- Clamps a spring-holding collar on the M6 x 1 centre stud of a bicycle brake. It is also where a workshop turns the whole pivot to centre the pads.
- Below it: the collar's flat end, 13.6 mm across with a 6.1 mm hole.
- Above it: a hardened washer with 28 raised teeth on a ring from 12.2 to 13.7 mm diameter. The teeth must bite into this nut and stop it turning.
- Height available between collar and washer: 6 mm.
- Tightened to 6 N m with thread locker; then squeezed by 8.3 kN when the brake is mounted.
- Must take a common 15 mm spanner.
- Wet, salty, and in plain view.
- 100,000 a year.

The teeth have to sink in, so this nut stays soft: cold-heading steel C10C, not hardened. Its top face is flat to 14.6 mm diameter, which covers the whole ring of teeth.

The nut is 5.2 mm high and threaded right through. A round skirt, 13.6 mm across and 1.9 mm high, continues the line of the collar. The 15 mm hexagon above it is about 3 mm thick, and the narrower skirt leaves room for the rest of a common spanner's jaws. The squeeze is mild: 8.3 kN on about 104 mm² of collar face is 80 MPa.

Cold forming gives hexagon and skirt without cutting. The bore is then pierced and tapped, and the nut is chrome plated.

CAD program (FreeCAD, mm):

```python
"""Lock nut."""

import math

import FreeCAD as App
import Part
from FreeCAD import Vector

M6 = 6
NECK_D = 13.6
LOCK_H, LOCK_SKIRT, LOCK_FLATS, LOCK_D = 5.2, 1.9, 15, 16.4


def hexagon(flats, z0, z1):
    r = flats / 2 / math.cos(math.radians(30))
    points = [
        Vector(r * math.cos(math.radians(a)), r * math.sin(math.radians(a)), z0)
        for a in range(0, 360, 60)
    ]
    outline = Part.makePolygon(points + [points[0]])
    return Part.Face(outline).extrude(Vector(0, 0, z1 - z0))


lines = Part.makePolygon([
    Vector(0, NECK_D / 2, 0.3),
    Vector(0, NECK_D / 2, LOCK_SKIRT),
    Vector(0, LOCK_D / 2, LOCK_SKIRT + 0.2),
    Vector(0, LOCK_D / 2, LOCK_H - 0.5),
    Vector(0, LOCK_FLATS / 2 - 0.2, LOCK_H),
    Vector(0, M6 / 2, LOCK_H),
    Vector(0, M6 / 2, 0),
    Vector(0, NECK_D / 2 - 0.3, 0),
])
s = 0.3 * math.sin(math.radians(45))
arc = Part.Arc(
    Vector(0, NECK_D / 2 - 0.3, 0),
    Vector(0, NECK_D / 2 - 0.3 + s, 0.3 - s),
    Vector(0, NECK_D / 2, 0.3),
)
profile = Part.Face(Part.Wire(lines.Edges + [arc.toShape()]))

nut = profile.revolve(Vector(0, 0, 0), Vector(0, 0, 1), 360).common(
    hexagon(LOCK_FLATS, 0, LOCK_H)
)

result = nut
Part.show(result)
```
